- One pin design for five places in a robotic thumb, so 5,000 a year: joints, link pivots and a tie between covers.
- Datum: the thumb's middle plane, which halves the pin.
- Bores are made for a 3 mm h6 pin. Some neighbours hold the pin by a press, in 2.99 mm, others turn on it in greased bronze, in 3.03 mm.
- At each end a plastic cover has a 3.1 mm hole. It is held by an M2 x 5 countersunk screw, head 3.8 mm, flush 10.8 mm from the middle plane. The screw must tighten against metal, since plastic creeps.
- Worst load: 150 N from an eye 5.2 mm wide in the middle, on cheeks 5.4 mm apart.

Bronze runs best on a hard, smooth pin, so this is 420 stainless, turned, hardened and ground to 3 mm h6. That is 2.994 to 3.000 mm, so even the thinnest pin still presses in a 2.99 mm bore.

The pin doubles as the nut for the cover screws. It is 19.8 mm long, which puts each end 9.9 mm from the middle plane, 0.9 mm under the screw's head. There the cone meets a 2.4 mm countersunk mouth and seats on steel, while the cover is only trapped.

Each end is tapped M2 for 5 mm. A 1.6 mm hole runs right through, so both threads start from one drilling. It costs little strength. The eye's load bends the middle with about 105 N mm, and the hollow section's 2.4 mm³ makes that 43 MPa.

The outer edges taper by 0.15 mm over 0.4 mm, to start the pin in pressed bores without scraping them.

The model, in CadQuery:

```python
"""Thumb axle."""

import cadquery as cq

PIN = 3
M2 = 2
AXLE_THREAD = 5
AXLE_MOUTH = 2.4
SCREW_SEAT = 0.9  # under its top, a sunk screw's cone meets the mouth of its axle: it is tightened on steel, and only traps the shell
THUMB_SCREW_Z = 10.8
THUMB_AXLE_LENGTH = 2 * (THUMB_SCREW_Z - SCREW_SEAT)


def axle_end(length, thread):
    """Radius and Z of a pin's tapped end, from outside in."""
    end, r, mouth = length / 2, PIN / 2, AXLE_MOUTH / 2
    return [(r, end - 0.4), (r - 0.15, end), (mouth, end), (M2 / 2, end - mouth + M2 / 2), (M2 / 2, end - thread), (0.8, end - thread)]


half = axle_end(THUMB_AXLE_LENGTH, AXLE_THREAD)

result = (
    cq.Workplane("XZ")
    .polyline(half + [(x, -z) for x, z in half[::-1]])
    .close()
    .revolve(360, (0, 0, 0), (0, 1, 0))
)
```
